A laboratory valve is opened and shut with two gloved fingers on a cross bar. The bar goes through the valve's plug, whose head is a 14 mm cylinder. All positions are from the head's centre.

What the bar must do:

- Fit a cross hole of 8.5 mm H7 that runs right through the head. At the centre the hole has a groove 9 mm across and 2.5 mm wide.
- Pass 0.5 N·m with no more than 20 N at each end.
- Survive a straight pull of 100 N, shared by its ends, at room temperature.
- Stay centred under a 30 N endwise push, even after the plastics have relaxed.
- Go in from one side by pressing, with no other fastening.
- Stay within a 40 mm circle as it turns.
- Resist acid splashes and fumes; no metal.

A 33 mm bar needs 500 / 33 = 15 N at each end and stays inside the 40 mm circle. It is turned from PTFE rod, which stands the fumes.

The diameter is 8.58 mm, a press fit of 0.08 mm in the hole. In use it bears on the hole's side walls, which begin 11 mm from its end, so bending is 15 × 11 / 62 = 2.7 MPa. Under the 100 N pull it is 50 × 9.5 / 62 = 7.7 MPa where the bar enters the head and up to 10.5 MPa inside, against a yield of roughly 10 MPa, so this has to be tested.

The press fit will relax, so a bead at mid-length holds the bar centred. It is 8.8 mm across and 2.3 mm wide, which leaves 0.1 mm all round in the groove. It stands only 0.11 mm proud of the bar and has sloped flanks, so it can be forced through the hole. Whether it holds 30 N has to be tested.

Each end tapers at 30° to about 6.8 mm to start the bar in the hole, and its edge is rounded to 1 mm for the fingers.

The model, in CadQuery:

```python
"""Handle bar."""

from math import radians, tan
import cadquery as cq

BAR_HOLE_D = 8.5
BAR_D, BAR_L = BAR_HOLE_D + 0.08, 33  # press fit
BAR_CHAMFER, BAR_ANGLE, BAR_R = 1.5, 30, 1
BEAD_D, BEAD_W, BEAD_RAMP = 8.8, 2.3, 0.4  # keeps the bar centred when the fit has crept
BAR_END_D = BAR_D - 2 * BAR_CHAMFER * tan(radians(BAR_ANGLE))

half = [
    (BAR_L / 2, 0),
    (BAR_L / 2, BAR_END_D / 2),
    (BAR_L / 2 - BAR_CHAMFER, BAR_D / 2),
    (BEAD_W / 2, BAR_D / 2),
    (BEAD_W / 2 - BEAD_RAMP, BEAD_D / 2),
]

bar = (
    cq.Workplane("XY")
    .polyline(half + [(-x, y) for x, y in reversed(half)])
    .close()
    .revolve(360, (0, 0, 0), (1, 0, 0))
    .faces("<X or >X")
    .edges()
    .fillet(BAR_R)
)

result = bar
```
